This slide carries one gripping jaw of a three-jaw chuck and moves 2.6 mm inward to clamp. Depths count from the chuck's face, radii from its axis along the slide's midline, jaws open. The guideway is 31 mm wide to 18 deep, 45 to 31 and 25 to 34, open at the 83 mm rim, with a grease hole in its floor at radius 46. A stroke scale on the face beside it reads "open" at radius 70.8. A plunger, drawn back 11.5 mm to clamp, drives the slide through a T-slot slanted 12.7°, outward with depth, starting 8.5 deep: head 23 wide, 17 to 25 from the axis there, square to the slant; neck 12.6. It pulls 8.4 kN over at least 13 mm of contact. The gripping jaw takes 7 kN and needs 1.5 mm, 60° serrations, 4.5 mm proud, from radius 41.9. Its T-nut has an 11.95 mm neck and an 18 by 7.5 mm head, shoulder 7 deep. A chip plate is screwed on inside radius 41.9, 0.15 mm proud, by two M3 screws at radius 38.1, 21 mm apart. Under it the chuck's front cover, 8 mm thick, leaves the slide a notch 31.3 mm wide from radius 32. Coolant, chips; 900 a year.

Hard slides and a tough core call for 16MnCr5: milled, drilled, case hardened, then ground on the running faces and serrations.

The neck is 30.95 mm wide and the flanges 12.95 mm thick, so each guides with 0.05 mm of play. The sides of flanges and keel stay clear. A T-shaped hook, 22 mm wide, lets the plunger drive the jaw both ways. Round reliefs of 3 mm are drilled along its loaded roots, 0.3 mm under the ground flanks, so the wheel never touches a root. They leave a 9 mm neck: 8,400/(9 × 13) is about 72 MPa.

The T-slot is 19 mm wide and ends blind toward the centre, so chips leave only at the rim. Inward of the serrations a 7 mm nose carries the chip plate on two M3 threads. The outer flange corners are cut off to stay inside the rim.

From a pocket over the body's grease hole, drillings lead to closed grooves on flanges, neck and hook.

CAD program (FreeCAD, mm):

```python
"""Master jaw; x = 0 is the inner end of its serration, at radius 41.9 with the jaws open, and z = 0 the chuck's face."""

import FreeCAD as App
import Part
from FreeCAD import Vector
from math import atan, atan2, cos, degrees, hypot, radians, sin, tan

EDGE = 0.5
FIT = 0.05
DRILL_POINT = 140
PITCH = {3: 0.5, 4: 0.7, 5: 0.8, 6: 1, 8: 1.25, 10: 1.5}             # ISO coarse threads
LENGTH = 102
STROKE, JAW_STROKE = 11.5, 2.6
WEDGE_ANGLE = degrees(atan(JAW_STROKE / STROKE))
WEDGE_T = 25
WEDGE_Z = 93.5
SLOT_FLOOR, SLOT_LIP, SLOT_FLAT = 17, 25, 33.5                       # square to the slant, from the middle of the plunger's front face
HOOK_HEAD_W, HOOK_NECK_W, HOOK_ROOT = 22, 12, SLOT_FLAT + 0.5
HOOK_RELIEF_D = 3
ROOT_UNDERCUT = 0.3                                                  # under the ground flank, so the wheel never touches a root
WAY_W, WAY_DEPTH = 31, 18
FLANGE_SLOT_W, FLANGE_SLOT_DEPTH = 45, 31
KEEL_SLOT_W, KEEL_SLOT_DEPTH = 25, 34
FREE = 0.4                                                           # gap at the faces that don't guide
DATUM_R = 41.9                                                       # inner end of the serration; 39.3 when closed
MASTER_LENGTH, MASTER_CORNER = 39, 1.7
MASTER_LEAD = 0.8                                                    # lead-in at the inner end and on the hook
NOSE_LONG, NOSE_ROUND = 7, 3.5                                       # carries the chip guard
RELIEF_W = 3
RELIEF_DEEP = 0.5
FLANGE_ROUND = 0.5                                                   # root of each flange, inside the neck's relief
TONGUE_W, TONGUE_END, TONGUE_ROUND = 12, -2.6, 3                     # the slot ends blind in the nose
T_SLOT_W, T_SLOT_LIP, T_SLOT_FLOOR, T_SLOT_CORNER, T_SLOT_END = 19, 7, 16, 2, 6
TICK_R = 70.8
TICK_DEEP = 0.3
MARK_D = 1
TOOTH_PITCH, TOOTH_ANGLE, TOOTH_DEEP = 1.5, 60, 1.05                 # ground after hardening on the master jaws
TOOTH_W = 2 * TOOTH_DEEP * tan(radians(TOOTH_ANGLE / 2))
MASTER_TOP = 4.5                                                     # above the front face
SOFT_W = 31
GUARD_R = 26.5
GUARD_GAP = 0.15                                                     # it rides with its master jaw, so far over the cover
GUARD_M = 3
GUARD_TAP = 6
GUARD_SCREW_X = 11.6
GUARD_SCREW_Y = 10.5
GREASE_D = 2.5
GREASE_FINE_D = 1.5
FEED_R = 46
JAW_POCKET_D, JAW_FEED_D, JAW_FEED_TOP, FLANGE_FEED_Z, FLANGE_HOLE_D = 6, 3, -21, -23, 2
FLANGE_GROOVE_X, FLANGE_GROOVE_Y, VEE_DEEP = (2, 34), 18.8, 0.8
NECK_GROOVE_X, NECK_GROOVE_Z, NECK_GROOVE_W, NECK_CUTTER_D = (2, 32), -10.5, 1.8, 25
HOOK_FEED_AT, HOOK_FEED_Y = -24, 8.7                                 # along the slant, where the hook is always in its slot

X, Y, Z = Vector(1, 0, 0), Vector(0, 1, 0), Vector(0, 0, 1)


def placed(shape, place):
    return shape.transformed(place.toMatrix())


def at(x, y, z, axis=Z, angle=0):
    return App.Placement(Vector(x, y, z), App.Rotation(axis, angle))


def section(points):
    return Part.Face(Part.makePolygon([*points, points[0]]))


def both_sides(half):
    """An outline that is symmetric about its first axis."""
    return [*half, *[(u, -v) for u, v in reversed(half)]]


def rounded_block(x, long, w, z, high, r):
    """A block along X, centred on Y, with its two upright edges at the inner end rounded."""
    block = Part.makeBox(long, w, high, Vector(x, -w / 2, z))
    upright = [e for e in block.Edges if abs(e.CenterOfMass.x - x) < 1e-3 and abs(e.CenterOfMass.y) > 1]
    return block.makeFillet(r, upright)


def point_of(d):
    return d / 2 / tan(radians(DRILL_POINT / 2))


def core_of(m):
    return round(m - PITCH[m] + 0.01, 1)


def stepped(*steps, mouth=0):
    """A hole downward from z = 0, as (diameter, depth) for each step; mouth is its chamfer."""
    outline, top = [(0, 0)] + [(steps[0][0] / 2 + mouth, 0)] * bool(mouth), mouth
    for d, depth in steps:
        outline += [(d / 2, -top), (d / 2, -depth)]
        top = depth
    outline.append((0, -top - point_of(steps[-1][0])))
    return section([Vector(x, 0, z) for x, z in outline]).revolve(Vector(0, 0, 0), Z, 360)


def tapped(m, depth):
    """The steps of a blind tapped hole, drilled three pitches deeper than its thread."""
    return (m, depth), (core_of(m), depth + 3 * PITCH[m])


def serration(first, count, z):
    """V grooves across a jaw, from the face at z into the metal."""
    grooves = []
    for k in range(count):
        x = first + k * TOOTH_PITCH
        groove = section([Vector(x - TOOTH_W / 2, -SOFT_W, z), Vector(x + TOOTH_W / 2, -SOFT_W, z),
                          Vector(x, -SOFT_W, z - TOOTH_DEEP)])
        grooves.append(groove.extrude(Vector(0, 2 * SOFT_W, 0)))
    return grooves


def make_vee(start, end, deep):
    """An engraved groove along Y, with the cutter's cone at each end."""
    cones = [Part.makeCone(0, deep, deep, Vector(0, y, -deep)) for y in (start, end)]
    vee = section([Vector(-deep, start, 0), Vector(0, start, -deep), Vector(deep, start, 0)])
    return vee.extrude(Vector(0, end - start, 0)).multiFuse(cones).removeSplitter()


def lead_in(face, path, size):
    """A 45 degree chamfer along a path in the plane of a face, with the metal on its left."""
    normal = face.Rotation.multVec(Z)
    cutters = []
    for a, b in zip(path, path[1:]):
        start, end = face.multVec(Vector(*a, 0)), face.multVec(Vector(*b, 0))
        way = (end - start).normalize()
        left = normal.cross(way)
        corner = section([start + left * u + normal * v for u, v in ((size, 0), (-EDGE, 0), (-EDGE, -size - EDGE))])
        cutters.append(corner.extrude(end - start))
    return cutters


def slant(x, z):
    """The section square to the wedge's slant, about the middle of its front face: X outward, Y across."""
    return at(x, 0, z, Y, -WEDGE_ANGLE)


NECK_Y, FLANGE_Y, KEEL_Y = (WAY_W - FIT) / 2, FLANGE_SLOT_W / 2 - FREE, KEEL_SLOT_W / 2 - FREE
FLANGE_TOP, FLANGE_UNDER, KEEL_UNDER = -WAY_DEPTH - FIT / 2, -FLANGE_SLOT_DEPTH + FIT / 2, -KEEL_SLOT_DEPTH + FIT
HOOK_TOP = WEDGE_Z - LENGTH
HOOK_FACE, HOOK_FLANK = SLOT_FLOOR + FIT / 2, SLOT_LIP - FIT / 2
HOOK_RELIEFS = [(HOOK_FLANK - ROOT_UNDERCUT + HOOK_RELIEF_D / 2, side * HOOK_NECK_W / 2) for side in (1, -1)]
MARK_X, MARK_Y = TICK_R - DATUM_R, NECK_Y + MARK_D / 2 - TICK_DEEP
GUARD_SCREWS = [(GUARD_SCREW_X, side * GUARD_SCREW_Y) for side in (1, -1)]
NOSE_SCREWS = [(GUARD_R + x - DATUM_R, y) for x, y in GUARD_SCREWS]
FEED_X = FEED_R - DATUM_R + JAW_STROKE / 2                           # over the body's grease hole at mid-stroke
HOOK_FEED_LONG = (FEED_X + DATUM_R + HOOK_FEED_AT * sin(radians(WEDGE_ANGLE))) / cos(radians(WEDGE_ANGLE)) - HOOK_FACE
JAW_RAYS = [(at(FEED_X, 0, KEEL_UNDER, X, 180 - side * degrees(atan2(y, z - KEEL_UNDER))), hypot(y, z - KEEL_UNDER) + past)
            for y, z, past in ((FLANGE_GROOVE_Y, FLANGE_FEED_Z, 0), (NECK_Y, NECK_GROOVE_Z, GREASE_D)) for side in (1, -1)]


def hook_plane(depth):
    """A face along the hook that looks toward the axis: X runs up the slant."""
    return slant(-DATUM_R, HOOK_TOP) * at(depth, 0, 0, Y, -90)


def up_slant(depth, z):
    """Where that face meets a height."""
    return (z - HOOK_TOP - depth * sin(radians(WEDGE_ANGLE))) / cos(radians(WEDGE_ANGLE))


ENTRY = [(up_slant(HOOK_ROOT, z), y) for z, y in ((HOOK_TOP + 1, NECK_Y), (FLANGE_TOP, NECK_Y), (FLANGE_TOP, FLANGE_Y),
                                                  (FLANGE_UNDER, FLANGE_Y), (FLANGE_UNDER, KEEL_Y), (KEEL_UNDER - 1, KEEL_Y))]
MASTER_LEADS = [(HOOK_ROOT, ENTRY), (HOOK_ROOT, [(x, -y) for x, y in reversed(ENTRY)]),
                (HOOK_FACE, [(up_slant(HOOK_FACE, KEEL_UNDER), y) for y in (KEEL_Y, -KEEL_Y)])]

back = DATUM_R - SLOT_FLOOR

# keel, flanges and neck
cross = both_sides([(KEEL_UNDER, KEEL_Y), (FLANGE_UNDER, KEEL_Y), (FLANGE_UNDER, FLANGE_Y), (FLANGE_TOP, FLANGE_Y),
                    (FLANGE_TOP, NECK_Y - RELIEF_DEEP), (FLANGE_TOP + RELIEF_W, NECK_Y - RELIEF_DEEP),
                    (FLANGE_TOP + RELIEF_W, NECK_Y), (HOOK_TOP, NECK_Y)])
jaw = section([Vector(-back, y, z) for z, y in cross]).extrude(Vector(back + MASTER_LENGTH, 0, 0))
roots = [e for e in jaw.Edges if abs(abs(e.CenterOfMass.y) - (NECK_Y - RELIEF_DEEP)) < 1e-3
         and abs(e.CenterOfMass.z - FLANGE_TOP) < 1e-3]
jaw = jaw.makeFillet(FLANGE_ROUND, roots)

# the flanges' outer corners stay inside the body's rim
for side in (1, -1):
    corner = [(MASTER_LENGTH, side * NECK_Y), (MASTER_LENGTH - MASTER_CORNER, side * FLANGE_Y), (MASTER_LENGTH, side * FLANGE_Y)]
    jaw = jaw.cut(section([Vector(x, y, KEEL_UNDER) for x, y in corner]).extrude(Vector(0, 0, -KEEL_UNDER)))

# slanted T-shaped hook
around = both_sides([(HOOK_FACE, HOOK_HEAD_W / 2), (HOOK_FLANK, HOOK_HEAD_W / 2), (HOOK_FLANK, HOOK_NECK_W / 2),
                     (HOOK_ROOT, HOOK_NECK_W / 2), (HOOK_ROOT, FLANGE_SLOT_W), (0, FLANGE_SLOT_W)])
waste = section([Vector(x, y, -2 * WEDGE_T) for x, y in around]).extrude(Vector(0, 0, 4 * WEDGE_T))
jaw = jaw.cut(placed(waste, slant(-DATUM_R, HOOK_TOP)))

# a round relief along the root of each flank
for x, y in HOOK_RELIEFS:
    relief = Part.makeCylinder(HOOK_RELIEF_D / 2, 4 * WEDGE_T, Vector(x, y, -2 * WEDGE_T))
    jaw = jaw.cut(placed(relief, slant(-DATUM_R, HOOK_TOP)))
for depth, path in MASTER_LEADS:
    for cutter in lead_in(hook_plane(depth), path, MASTER_LEAD):
        jaw = jaw.cut(cutter)

# nose, with the threads of the chip guard, and serrated top
nose = rounded_block(-NOSE_LONG, NOSE_LONG + MASTER_LENGTH, 2 * NECK_Y, HOOK_TOP, GUARD_GAP - HOOK_TOP, NOSE_ROUND)
jaw = jaw.fuse(nose).removeSplitter()
for x, y in NOSE_SCREWS:
    jaw = jaw.cut(placed(stepped(*tapped(GUARD_M, GUARD_TAP)), at(x, y, GUARD_GAP)))
top = Part.makeBox(MASTER_LENGTH, 2 * NECK_Y, MASTER_TOP - GUARD_GAP, Vector(0, -NECK_Y, GUARD_GAP))
jaw = jaw.fuse(top).removeSplitter()
jaw = jaw.cut(serration(TOOTH_PITCH / 2, round(MASTER_LENGTH / TOOTH_PITCH), MASTER_TOP))

# T-slot with chamfered floor corners; it is closed toward the wedge, so chips can only leave at the rim
head = [(0, -T_SLOT_FLOOR), (T_SLOT_W / 2 - T_SLOT_CORNER, -T_SLOT_FLOOR), (T_SLOT_W / 2, T_SLOT_CORNER - T_SLOT_FLOOR),
        (T_SLOT_W / 2, -T_SLOT_LIP), (0, -T_SLOT_LIP)]
jaw = jaw.cut(section([Vector(T_SLOT_END, y, z) for y, z in head]).revolve(Vector(T_SLOT_END, 0, 0), Z, 360))
whole = head[1:-1] + [(-y, z) for y, z in reversed(head[1:-1])]
jaw = jaw.cut(section([Vector(T_SLOT_END, y, z) for y, z in whole]).extrude(Vector(MASTER_LENGTH, 0, 0)))
jaw = jaw.cut(rounded_block(TONGUE_END, 2 * MASTER_LENGTH, TONGUE_W, -T_SLOT_LIP, MASTER_TOP + T_SLOT_LIP, TONGUE_ROUND))

# grease: the pocket in the keel, and the holes that start from it
pocket = stepped((JAW_FEED_D, JAW_FEED_TOP - KEEL_UNDER), mouth=(JAW_POCKET_D - JAW_FEED_D) / 2)
jaw = jaw.cut(placed(pocket, at(FEED_X, 0, KEEL_UNDER, X, 180)))
for place, long in JAW_RAYS:
    jaw = jaw.cut(placed(stepped((GREASE_D, long)), place))

# a hole through each flange joins the closed grooves in its two bearing faces
for side in (1, -1):
    hole = stepped((FLANGE_HOLE_D, FLANGE_TOP - FLANGE_UNDER))
    jaw = jaw.cut(placed(hole, at(FEED_X, side * FLANGE_GROOVE_Y, FLANGE_TOP)))
    for z, over in ((FLANGE_TOP, 0), (FLANGE_UNDER, 180)):
        place = at(0, side * FLANGE_GROOVE_Y, z, X, over) * at(0, 0, 0, Z, -90)
        jaw = jaw.cut(placed(make_vee(*FLANGE_GROOVE_X, VEE_DEEP), place))

# a groove along each side of the neck
x0, x1 = NECK_GROOVE_X
r = NECK_CUTTER_D / 2
z = NECK_GROOVE_Z - NECK_GROOVE_W / 2
for side in (1, -1):
    y = side * (NECK_Y - RELIEF_DEEP + r)
    slot = Part.Wire([
        Part.LineSegment(Vector(x0, y - r, z), Vector(x1, y - r, z)).toShape(),
        Part.Arc(Vector(x1, y - r, z), Vector(x1 + r, y, z), Vector(x1, y + r, z)).toShape(),
        Part.LineSegment(Vector(x1, y + r, z), Vector(x0, y + r, z)).toShape(),
        Part.Arc(Vector(x0, y + r, z), Vector(x0 - r, y, z), Vector(x0, y - r, z)).toShape(),
    ])
    jaw = jaw.cut(Part.Face(slot).extrude(Vector(0, 0, NECK_GROOVE_W)))

# a groove across the hook's face, and a hole from each end of it to a flank
feed = hook_plane(HOOK_FACE) * at(HOOK_FEED_AT, 0, 0)
jaw = jaw.cut(placed(stepped((GREASE_D, HOOK_FEED_LONG)), feed))
jaw = jaw.cut(placed(make_vee(-HOOK_FEED_Y, HOOK_FEED_Y, VEE_DEEP), feed))
for y in (HOOK_FEED_Y, -HOOK_FEED_Y):
    jaw = jaw.cut(placed(stepped((GREASE_FINE_D, HOOK_FLANK - HOOK_FACE)), feed * at(0, y, 0)))

# index mark against the stroke scale
jaw = jaw.cut(Part.makeCylinder(MARK_D / 2, MASTER_TOP, Vector(MARK_X, MARK_Y, 0)))

result = jaw.removeSplitter()
Part.show(result)
```
